Two M5 screws, 15 mm apart, clamp a feeder's armature between aluminium webs 3 mm thick. So that the armature can be set, each screw passes the web in a slot 5.5 mm wide and 8.5 long, at right angles to the line joining the screws. The screws can stand up to 1.5 mm off the slots' middle.

Under the heads, with their 10 mm washers, we need a part that spreads the load over the slotted web. Each screw pulls with about 5 kN. The magnet's pull of 250 N, which comes and goes 100 times a second, must not make the joint creep, or the air gap is lost.

A cut-out in the frame gives room for a piece up to 11 mm wide along the slots and 29 mm long, if its corners are rounded. One per feeder, 400 a year.

Washers alone would bear on the narrow aluminium left beside each slot. A 10 mm washer over a 5.5 x 8.5 slot keeps about 38 mm², and 5 kN on that is 130 MPa, too near the yield of a soft aluminium web.

One bar under both heads does better. At 10 x 28 mm, less the two slots, it bears on about 196 mm², which brings the pressure down to some 50 MPa. It also ties the screws together, so they move as one when the gap is set.

It is 3 mm thick to bridge the 5.5 mm slots, laser-cut from S235 and blackened. The holes are 5.5 mm, wider than the bar is thick, which suits the laser. Corners are rounded to 2 mm.

The part in OpenSCAD (millimetres):

```openscad
// Washer bar.

$fn = 96;

CLEAR_5 = 5.5;
ARMATURE_PITCH = 15;
NUT_BAR_L = 28;
NUT_BAR_W = 10;
NUT_BAR_R = 2;
WASHER_BAR_T = 3;  // bridges the slots in the web under the screw heads

thickness = WASHER_BAR_T;
hole_d = CLEAR_5;
eps = 0.01;

module nut_bar_blank() {
    offset(r = NUT_BAR_R)
        square([NUT_BAR_W - 2 * NUT_BAR_R, NUT_BAR_L - 2 * NUT_BAR_R], center = true);
}

difference() {
    linear_extrude(thickness)
        nut_bar_blank();
    for (y = [-ARMATURE_PITCH / 2, ARMATURE_PITCH / 2])
        translate([0, y, -eps])
            cylinder(d = hole_d, h = thickness + 2 * eps);
}
```
